Holds a spraying drone's 10 litres and carries its 4.3 kg battery. In mm: x, y from the drone's centre (+y rear), z from its four supports.

- Supports: level ears, 18 wide, with M5 bolts from below at (±112, ±61). Their legs, in 23 collars, pass x = ±152 at z = 0, leaning 23° inward going up. A brace joins each pair of legs, its inner edge at x = ±144.
- Battery plate on top at z = 60, its rear edge at y = 108: M4 at (±72, ±98). Two 20 wide straps pass under it at y = ±45.
- Welded filler neck: 90 hole at (0, 228), z = 70. Welded outlet: 22 hole at (0, 48), underneath.
- Underside at z = -100, M4: pump (±32, -24 and -74), meter (-50, 34 and 58), manifold (±12, 80).
- Rear underside at z = -8, M4: (±36, 196), (±18, 238).
- Camera's buffer: y = -135, in front. Below the camera, a radar on a plate 84 wide: back at y = -141, z = -62 to -22.
- 3 g landings, about 120 N per support. Farm chemicals. 1,000 a year.

A closed vessel this size, at 1,000 a year, suits rotational moulding. HDPE withstands farm chemicals and takes spin-welded fittings. The wall is 3 mm, the body's edges are rounded to 8 mm and those of its cut-outs to 2 mm, and the mould parts at the widest line.

The body is 284 mm wide and 325 mm long, with a rear extension that brings the filler out from under the drone. The inward corner where the extension leaves the body has a radius of 3 mm, as the wall would mould thin there at 1 mm. On top, this corner ends 2 mm from the battery plate; with the extension's front 2 mm further forward, it would end only 0.2 mm from it. The extension stands only 10 mm above the body, so its upper edge is rounded to 6 mm instead of 8, which leaves 1 mm of upright wall between edge and corner. Below the supports the body narrows to 60% of its plan, so the last liquid gathers round the outlet, though a little stays on the flat floor.

Four pockets from below form level shelves at z = 0. The tank rests on the ears through these shelves, so its weight does not hang on bolts. Slanted grooves let the legs pass, a notch in front takes the camera and the radar below it, and two shallow channels on top take the straps. Near z = -27, where the radar's plate comes closest, the notch is 91.4 mm wide. That leaves the 84 mm plate 3.7 mm on each side, as the tank's shrinkage varies; a notch of 84 mm would leave it no clearance.

Each threaded insert sits in a moulded blind well. The wall continues round it, so no screw reaches the liquid. Mouth and outlet are cut open after moulding. There are no baffles, so sloshing must be tested in flight.

The model, in build123d:

```python
"""Tank."""

import functools
import math
from build123d import *

DRAFT = 1
LEG_Y = 61
LEAN = 23
SKID_X = 263
UPPER_AT = 284
EAR_REACH = 40
SIN_LEAN = math.sin(math.radians(LEAN))
TANK_PLAN = [(62, 156), (116, 151), (134, 112), (134, -121), (117, -144), (50, -153)]  # to the centres of the edge radii
TANK_ROWS = [(-92, 0.6), (0, 1), (28, 0.985), (52, 0.86)]  # height and scale of the plan
TANK_R, TANK_EDGE, TANK_WALL, TANK_FILL = 8, 2, 3, 1.5  # the melt rounds the corners inside
TANK_TOP, TANK_BOTTOM = TANK_ROWS[-1][0] + TANK_R, TANK_ROWS[0][0] - TANK_R
FILLER_Y, NECK_R, NECK_ROOT_W, NECK_TOP = 228, 62, 68, 70
NECK_FRONT, NECK_EDGE, NECK_FILL = 112, 6, 3  # the wall would mould thin in a tighter corner at the neck's root
MOUTH_HOLE = 90
NOTCH_Y, NOTCH_W = -136, 80  # leaves 3.7 on each side of the radar's plate
OUTLET_Y = 48
OUTLET_HOLE = 22
TANK_BOLT_X = SKID_X - UPPER_AT * SIN_LEAN - EAR_REACH
PUMP_AT, PUMP_HOLES = (0, -46), [(x, y) for x in (-32, 32) for y in (-28, 22)]
METER = Location(Plane((-70, 46, TANK_BOTTOM), (1, 0, 0), (0, 0, -1)))
MANIFOLD = Location(Plane((0, 100, TANK_BOTTOM), (0, -1, 0), (0, 0, -1)))
FITTING_HOLES = [(20, 12), (20, -12)]
RADAR_Y = 196
RADAR_HOLE = 36
BRACKET_Y = 238
BRACKET_HOLE = 18
PLATE_SCREWS = [(x, y) for x in (-72, 72) for y in (-98, 98)]
STRAP_Y = (-45, 45)
STRAP_W = 20
UP = (Align.CENTER, Align.CENTER, Align.MIN)
CUT = Mode.SUBTRACT


def tan(angle):
    return math.tan(math.radians(angle))


def both_sides(half):
    return [*half, *((-p[0], *p[1:]) for p in reversed(half))]


TANK_INSERTS = {  # x, y and the face that they open in
    "ears": [(sx * TANK_BOLT_X, sy * LEG_Y, 0) for sx in (1, -1) for sy in (1, -1)],
    "plate": [(x, y, TANK_TOP) for x, y in PLATE_SCREWS],
    "pump": [(PUMP_AT[0] + x, PUMP_AT[1] + y, TANK_BOTTOM) for x, y in PUMP_HOLES],
    "fittings": [tuple((place * Pos(hole)).position) for place in (METER, MANIFOLD) for hole in FITTING_HOLES],
    "radar": [(side * RADAR_HOLE, RADAR_Y, -TANK_R) for side in (1, -1)],
    "bracket": [(side * BRACKET_HOLE, BRACKET_Y, -TANK_R) for side in (1, -1)]}
INSERT_L = 8


def hollow(size, grow, radius, depth):
    """A drafted recess with round edges that opens upward from z = 0."""
    with BuildPart() as part:
        with BuildSketch(Plane.XY.offset(depth)):
            RectangleRounded(size[0] + 2 * (grow + depth * tan(2)), size[1] + 2 * (grow + depth * tan(2)), radius + grow + depth * tan(2) + 1)
        extrude(amount=-depth - grow, taper=2)
        fillet(part.edges().group_by(Axis.Z)[0], radius + grow)
    return part.part


def creases(part):
    """The edges at which two faces meet at an angle."""
    faces = {}
    for face in part.faces():
        for edge in face.edges():
            faces.setdefault(edge, []).append(face)
    return [edge for edge, pair in faces.items() if len(pair) == 2 and pair[0].normal_at(edge @ 0.5).get_angle(pair[1].normal_at(edge @ 0.5)) > 5]


@functools.cache
def tank_form(wall):
    """The tank's outside, or with a wall the room inside it."""
    with BuildPart() as belly:
        ConvexPolyhedron([(x * k, y * k, z) for z, k in TANK_ROWS for x, y in both_sides(TANK_PLAN)])
        offset(amount=TANK_R - wall, kind=Kind.ARC)
    with BuildPart() as neck:
        with BuildSketch(Plane.XY.offset(wall - TANK_R)) as outline:
            nose = FILLER_Y + NECK_R - wall
            Polygon(*both_sides([(NECK_ROOT_W - wall, NECK_FRONT + wall), (NECK_R - 3 - wall, nose)]), align=None)
            fillet(outline.vertices().group_by(Axis.Y)[-1], NECK_R - 2 - wall)
            fillet(outline.vertices().group_by(Axis.Y)[0], 16 - wall)
        extrude(amount=NECK_TOP + TANK_R - 2 * wall, taper=DRAFT)
        for end, radius in ((0, TANK_R), (-1, NECK_EDGE)):  # underside and top
            fillet(neck.faces().sort_by(Axis.Z)[end].edges(), radius - wall)
    with BuildPart() as form:
        add(belly.part)
        add(neck.part)
        fillet(form.edges(Select.NEW), NECK_FILL + wall)
        with BuildSketch() as notch:
            with Locations((0, NOTCH_Y - 20)):
                Trapezoid(NOTCH_W + 46, 40, 60)
            fillet(notch.vertices(), 6)
            offset(amount=wall + 2.5)
        for z in (70, -70):
            extrude(Pos(0, 0, z) * notch.sketch, -z, taper=2, mode=CUT)
        for side in (0, 180):
            for y in (LEG_Y, -LEG_Y):
                with Locations(Rot(0, 0, side) * Pos(TANK_BOLT_X + 16, y) * Rot(180, 0, 0)):
                    add(hollow((64, 38), wall, 5, 100), mode=CUT)
                with BuildSketch(Plane(Rot(0, 0, side) * Pos(TANK_BOLT_X + EAR_REACH, y) * Rot(0, -LEAN, 0))) as groove:
                    Polygon((-14, -9), (12, -22), (12, 22), (-14, 9), align=None)
                    fillet(groove.vertices().group_by(Axis.X)[0], 8)
                    if wall:
                        offset(amount=wall)
                extrude(amount=80, both=True, mode=CUT)
        for y in STRAP_Y:
            with BuildSketch(Plane.YZ):
                with Locations((y, TANK_TOP + 5)):
                    RectangleRounded(STRAP_W + 12 + 2 * wall, 16 + 2 * wall, 7.5 + wall)
            extrude(amount=140, both=True, mode=CUT)
        fillet(creases(form.part), TANK_FILL if wall else TANK_EDGE)
        for name, spots in TANK_INSERTS.items():
            r = (3 if name == "ears" else 2.5) + wall
            with BuildPart(mode=Mode.PRIVATE) as pin:
                Cylinder(r, INSERT_L + 1 + wall, align=UP)
                if wall:
                    fillet(pin.edges().group_by(Axis.Z)[-1], wall)
            with Locations(*(Pos(p) * Rot(180 * (name == "plate"), 0, 0) for p in spots)):
                add(pin.part, mode=CUT)
        if wall:
            fillet(creases(form.part), TANK_FILL)
    return form.part


with BuildPart() as tank:
    add(tank_form(0))
    add(tank_form(TANK_WALL), mode=CUT)
    with Locations((0, FILLER_Y, NECK_TOP)):
        Cylinder(MOUTH_HOLE / 2, 10, mode=CUT)
    with Locations((0, OUTLET_Y, TANK_BOTTOM)):
        Cylinder(OUTLET_HOLE / 2, 10, mode=CUT)

result = tank.part
```
